Job: the 5 A winding of a 2500 A current transformer whose conductor passes once through the ring. It must carry 6 A continuously in a closed case in 50 °C air. Accuracy is class 0.5S at 10 VA, and magnetising current will take a little off the output.

It goes round an insulated ring core: 118.6 mm inside, 131.9 outside, 20.4 wide, edges rounded to 1 mm. After tape, the case leaves room from a 109 mm bore to 138.4 mm outside. Both ends leave at the top of the rim, 4 mm either side of centre and 7.5 mm in front of the mid-plane. There they go on as leads to the terminals. 20,000 a year.

A ratio of 2500 to 5 means 500 turns. I wind 499: the missing turn lifts the output by 0.2% and offsets part of what magnetising takes.

Enamelled copper of 1.4 mm has 1.54 mm², which gives 3.9 A/mm² at 6 A. Over the enamel it is 1.5 mm. In the bore, two layers hold 484 wires side by side, which is too few. Three hold 717, so 499 turns fill them to 70% and leave room for an uneven lay. Outside, two layers are enough. The build is therefore 4.5 mm in the bore and 3 mm elsewhere, from 109.6 to 137.9 mm across.

A shuttle winder lays the wire through the closed ring, and varnish then fixes it. Where the first layer starts, the turns part in a narrow slot so that its end can come up to the rim as a lead.

CAD program (CadQuery, mm):

```python
"""Secondary winding. The ring's axis is z and its mid-plane z = 0; the front is +z and the top of the rim +y."""

import cadquery as cq

CORE_ID = 121
CORE_OD = 129.5
CORE_W = 18
CAP_T = 0.9
CAP_R = 1
CAP_PLAY = 0.3
WIRE_D = 1.4
BUILD, BORE_BUILD = 3, 4.5  # the enamelled wire is 1.5: two layers outside, three in the bore
LEAD_X = 4
LEAD_Y = 7.5
LEAD_HOLE = 3
COIL_R = (CORE_ID + CORE_OD) / 4
CAP_W = (CORE_OD - CORE_ID) / 2 + 2 * (CAP_PLAY + CAP_T)
CAP_H = CORE_W / 2 + CAP_PLAY + CAP_T


def coil_section(build, bore_build):
    """The outline round the capped core at a height of build, which is greater in the bore."""
    return (
        cq.Sketch()
        .push([(COIL_R + (build - bore_build) / 2, 0)])
        .rect(CAP_W + build + bore_build, 2 * (CAP_H + build))
        .reset()
        .vertices()
        .fillet(CAP_R + build)
    )


def ring(section):
    return cq.Workplane("XZ").placeSketch(section).revolve(360, (0, 0, 0), (0, 1, 0))


def layer(inner, outer):
    return ring(outer).cut(ring(inner))


winding = layer(coil_section(0, 0), coil_section(BUILD, BORE_BUILD))

# The turns part where the start of the first layer comes up as lead S1
lead_gap = (
    cq.Workplane("XZ", origin=(0, COIL_R, 0))
    .center(-LEAD_X, LEAD_Y)
    .slot2D(LEAD_HOLE, WIRE_D, 90)
    .extrude(-2 * CAP_W)
)

result = winding.cut(lead_gap)
```
